Design the raised strip that carries the maker's emblem across a vented rack cover; its root is also the lip that fingers pull on, with about 13 N. A hand may press its free end with 100 N.

x and y are from the middle of the vented face, which lies 7.5 right of the cover's own middle, z from the chassis ears, mm. Four flat seats in the frame take it: (−184, ±12) at z 30, (−111.2, 11.6) and (−64, −11.6) at z 32.5. Screws of 2.9 mm come from behind and stand 7.5 proud of the seats. The outer two seats lie in openings 7.8 across. The face below runs from z 32.8 at x −160 to 36.3 at x 0; air must get in under the strip. Toward the root the face climbs again, to z 35.8 at x −179. Between its vents it is solid for 5 across at (−63, 11.5). A gap 42 wide is left for the root from x −194 to −179. The finger pocket reaches to x −189. Nothing may pass z 50. The emblem plate is 23.4 × 20.4 × 1. V-0 plastic; 20,000 a year; straight-opening mould.

PC-ABS V0, injection moulded and painted light grey, suits a curved strip with bosses on its hidden side. It is 41 mm wide and 3 mm thick, climbs the slope at the root and then runs out mostly 4.5 to 5.2 mm above the face, so air can enter under both edges. The highest point is 43.4 mm, at the tip.

The nose starts at x −194, so about 5 mm of it overhangs the pocket as a finger lip.

Four bosses of 5.8 mm stand on the seats, with cored 2.3 mm pilots 8.2 mm deep for the screws. The last boss is only some 9 mm from the tip, which keeps the lever of a pressing hand short. The opposite corner has no boss; a 3 mm stop there hangs 0.5 mm above the face and lands on it under load.

The emblem's recess is 24 × 21 mm, which leaves 0.3 mm a side. Below it, a 2 mm floor hangs 3 mm above the face.

CAD program (CadQuery, mm):

```python
"""Logo arm."""

from math import radians, sqrt, tan
import cadquery as cq

HEIGHT = 86  # within a rack 19 2U panel, 482.6 x 88.1
WALL = 2
SIDE_DRAFT = 3  # under the emblem's recess, and on the stop
DRAFT = 1
RIB_DRAFT = 0.5
PLAY = 0.15  # a side, between mouldings
SHEET_PLAY = 0.5  # round the pressed skin
CROWN_Z = 36.3
DIP, RIDGE, KNEE = (172, 32.3), (190, 41), (204, 24.5)
RIDGE_R = 6
VENTS = dict(pair=32, pitch=29.2, row=7.7, columns=12, rows=8)
VENT_EYE = 7
VENT_R = 0.4  # corners of the punches
SHELF_Z = 30
CUP_Z = 32.5
ARM_W, ARM_T, ARM_EDGE_R = 41, 3, 0.4
ARM_NOSE_X, ARM_ROOT, ARM_MID, ARM_TIP = -194, (-191.2, 39.7), (-121, 42.3), (-54.5, 43.4)
BADGE_L = 24
BADGE_W = 21
BADGE_AT = (-70.5, 4.7)
BADGE_Z = 40.6
ARM_ROOT_BOSSES = [(-184, -12), (-184, 12)]
ARM_VENTS = [(2, 2), (5, 8)]  # (row, place) of the two vents that its other bosses pass through
STOP_AT, STOP_D = (-63, 11.5), 3  # when the tip is pressed, a stop under its free corner meets a web of the skin
BOSS_D = 5.8
PILOT_D = 2.3
PILOT_L = 8.2


def slope(degrees):
    return tan(radians(degrees))


def vent_eye(i, k, pair, pitch, row, columns, rows):
    """Eye of the vent at (row, place). The rows point right and left in turn."""
    start = -(pair + (columns - 1) * pitch) / 2
    return (-1) ** i * (start + k * pitch + VENT_EYE), ((rows - 1) / 2 - i) * row


ARM_TIP_BOSSES = [vent_eye(*place, **VENTS) for place in ARM_VENTS]
ARM_BOSSES = [(*at, SHELF_Z) for at in ARM_ROOT_BOSSES] + [(*at, CUP_Z) for at in ARM_TIP_BOSSES]


def block(x0, x1, width, z0, z1, draft, y=0, r=0):
    """A block of these sizes at z0 that narrows toward z1."""
    outline = cq.Sketch().rect(x1 - x0, width)
    if r:
        outline = outline.vertices().fillet(r)
    plane = cq.Plane(origin=((x0 + x1) / 2, y, z0), xDir=(1, 0, 0), normal=(0, 0, z1 - z0))
    return cq.Workplane(plane).placeSketch(outline).extrude(abs(z1 - z0), taper=draft)


def pin(at, d, z0, z1, draft):
    """A round pin of diameter d at z0 that widens toward z1."""
    length = abs(z1 - z0)
    cone = cq.Solid.makeCone(
        d / 2, d / 2 + length * slope(draft), length, cq.Vector(*at, z0), cq.Vector(0, 0, z1 - z0)
    )
    return cq.Workplane(obj=cone)


def face_z(x):
    """Height of the crowned face between its dips."""
    rise = CROWN_Z - DIP[1]
    radius = (DIP[0] ** 2 + rise**2) / (2 * rise)
    return CROWN_Z - radius + sqrt(radius**2 - x**2)


ARM_ARC = cq.Edge.makeThreePointArc(cq.Vector(*ARM_ROOT), cq.Vector(*ARM_MID), cq.Vector(*ARM_TIP))
ARC_CENTRE, ARC_R = ARM_ARC.arcCenter(), ARM_ARC.radius()


def arm_top(x):
    return ARC_CENTRE.y + sqrt(ARC_R**2 - (x - ARC_CENTRE.x) ** 2)


def arm_line(depth=0):
    """Points of the arm's line this far under its top, seen from the side: up the slope, over the ridge and out to the tip."""
    fall = (RIDGE[1] - KNEE[1]) / (KNEE[0] - RIDGE[0])
    root = cq.Vector(*ARM_ROOT)
    nose = cq.Vector(ARM_NOSE_X, ARM_ROOT[1] - fall * (ARM_ROOT[0] - ARM_NOSE_X))
    along = (root - nose).normalized()
    inward = cq.Vector(along.y, -along.x)

    # centre of the ridge's round, tangent to the slope and to the arc
    start = root + inward * RIDGE_R
    w = start - ARC_CENTRE
    b = w.dot(along)
    ridge = start + along * (sqrt(b**2 - w.dot(w) + (ARC_R - RIDGE_R) ** 2) - b)
    outward = (ridge - ARC_CENTRE).normalized()

    r = RIDGE_R - depth
    scale = (ARC_R - depth) / ARC_R
    points = [
        nose + inward * depth,
        ridge - inward * r,
        ridge + (outward - inward).normalized() * r,
        ridge + outward * r,
        ARC_CENTRE + (cq.Vector(*ARM_MID) - ARC_CENTRE) * scale,
        ARC_CENTRE + (cq.Vector(*ARM_TIP) - ARC_CENTRE) * scale,
    ]
    return [(p.x, p.y) for p in points]


def pilot(at, z, length=PILOT_L):
    """Cored hole for a screw, in a boss whose end lies at z."""
    return pin(at, PILOT_D, z + length, z, RIB_DRAFT)


(bx, by), margin = BADGE_AT, ARM_T / 2
top, under = arm_line(), arm_line(ARM_T)
arm = (
    cq.Workplane("XZ", origin=(0, ARM_W, 0))
    .moveTo(*top[0])
    .lineTo(*top[1])
    .threePointArc(top[2], top[3])
    .threePointArc(top[4], top[5])
    .lineTo(*under[5])
    .threePointArc(under[4], under[3])
    .threePointArc(under[2], under[1])
    .lineTo(*under[0])
    .close()
    .extrude(2 * ARM_W)
    .intersect(block(ARM_NOSE_X - WALL, ARM_TIP[0] - PLAY, ARM_W, SHELF_Z + WALL, HEIGHT, RIB_DRAFT))
)

# long edges of the crown
arm = (
    arm.faces()
    .filter(lambda f: f.normalAt().z > 0.5)
    .edges()
    .filter(lambda e: abs(e.Center().y) > 1)
    .fillet(ARM_EDGE_R)
)

arm = (
    arm.union(block(bx - BADGE_L / 2 - margin, bx + BADGE_L / 2 + margin, BADGE_W + 2 * margin, BADGE_Z + 1, BADGE_Z - WALL, SIDE_DRAFT, by, margin))
    .cut(block(bx - BADGE_L / 2, bx + BADGE_L / 2, BADGE_W, BADGE_Z + ARM_T, BADGE_Z, DRAFT, by, VENT_R))
    .union(pin(STOP_AT, STOP_D, face_z(STOP_AT[0]) + SHEET_PLAY, BADGE_Z - 1, SIDE_DRAFT))
)
for x, y, z in ARM_BOSSES:
    arm = arm.union(pin((x, y), BOSS_D, z, arm_top(x) - WALL, RIB_DRAFT)).cut(pilot((x, y), z))

result = arm
```
